Three of these planet gears sit in the first stage of a small servo reducer, on a radius of 19.2. Each meshes with a 12-tooth sun, module 0.8, whose teeth are shifted outward by 0.4 module, and with an 84-tooth ring cut to suit. The pressure angle is 20°.

The gear turns at 875 rpm on a 12 mm pin, over one needle cage, 12 × 15 × 10, whose needles run directly on the gear. Along the pin there is 12.2 mm between two shoulders, and a 1 mm thrust washer goes on each side of the gear.

At peak a tooth carries 320 N and the pin 650 N. The stage is turned into mesh by hand. It runs in grease, and lost motion matters. Tooth grinding isn't available. 1,200 a year.

The needles run on the gear itself, so its bore has to be hard, and hard teeth wear slowly. I use 16MnCr5, hobbed and case-hardened, and grind only the 15 mm bore.

The tooth count follows from the ring and the sun: (84 - 12) / 2 = 36. Because the sun's teeth are shifted out by 0.4 module, these are shifted in by the same amount, and the centre distance stays 19.2. The tips are then 29.76 across.

A width of 10 leaves 0.2 of end play between the washers and covers the cage. Root stress is about 320 / (10 × 0.8 × 0.3) = 133 MPa, which is light for a hardened tooth. The rim between bore and tooth roots is 5.6 thick.

Each tooth is cut 0.03 thin, which keeps play small but leaves room for flanks that aren't ground. Its ends have a 0.8 chamfer, so the gear finds its mesh by hand.

The model, in CadQuery:

```python
"""First planet."""

import math
import cadquery as cq

PRESSURE_ANGLE = 20
BACKLASH = 0.03
STAGE_1 = dict(module=0.8, planet=36, shift=0.4, width=10)
TOOTH_LEAD = 0.8  # chamfer on the ends of all teeth, which slide into mesh
NEEDLES = (12, 15, 10)  # K 12x15x10 cage, one in the gear


def polar(radius, angle):
    return (radius * math.cos(math.radians(angle)), radius * math.sin(math.radians(angle)))


def teeth_of(stage):
    """Teeth, shift, root and tip radius of the planet."""
    m, count, shift = stage["module"], stage["planet"], -stage["shift"]
    return count, shift, m * (count / 2 + shift - 1.25), m * (count / 2 + shift + 1)


def flank(stage, steps=2):
    """One flank from root to tip, as (radius, angle from the tooth's middle)."""
    count, shift, root, tip = teeth_of(stage)
    m, alpha = stage["module"], math.radians(PRESSURE_ANGLE)
    base = m * count / 2 * math.cos(alpha)
    half = (math.pi / 2 + 2 * shift * math.tan(alpha) - BACKLASH / m) / count + math.tan(alpha) - alpha
    radii = [base + (tip - base) * k / steps for k in range(steps + 1)]
    points = [(r, math.degrees(half - math.tan(math.acos(base / r)) + math.acos(base / r))) for r in radii]
    return [(root, points[0][1])] + points


def gear_outline(stage):
    """Involute teeth, the first one on +X."""
    side, pitch = flank(stage), 360 / stage["planet"]
    (root, foot), tip = side[0], side[-1][0]
    outline = cq.Workplane("XY").moveTo(*polar(root, -foot))
    for k in range(stage["planet"]):
        middle = k * pitch
        rising = [polar(r, middle - angle) for r, angle in side]
        falling = [polar(r, middle + angle) for r, angle in side]
        outline = (
            outline.lineTo(*rising[1])
            .threePointArc(rising[2], rising[3])
            .threePointArc(polar(tip, middle), falling[3])
            .threePointArc(falling[2], falling[1])
            .lineTo(*falling[0])
            .threePointArc(polar(root, middle + pitch / 2), polar(root, middle + pitch - foot))
        )
    return outline.close()


def planet_blank(stage):
    """The bored blank, 1 mm larger than the teeth, with its end chamfers carried on outwards."""
    tip = teeth_of(stage)[3]
    return (
        cq.Workplane("XY")
        .circle(tip + 1)
        .extrude(stage["width"])
        .edges("%CIRCLE")
        .chamfer(TOOTH_LEAD + 1)
        .faces(">Z")
        .workplane(origin=(0, 0, 0))
        .hole(NEEDLES[1])
        .edges("%CIRCLE")
        .edges(cq.selectors.RadiusNthSelector(0))
        .chamfer(0.3)
    )


stage = STAGE_1

gear = gear_outline(stage).extrude(stage["width"]).intersect(planet_blank(stage))

result = gear
```
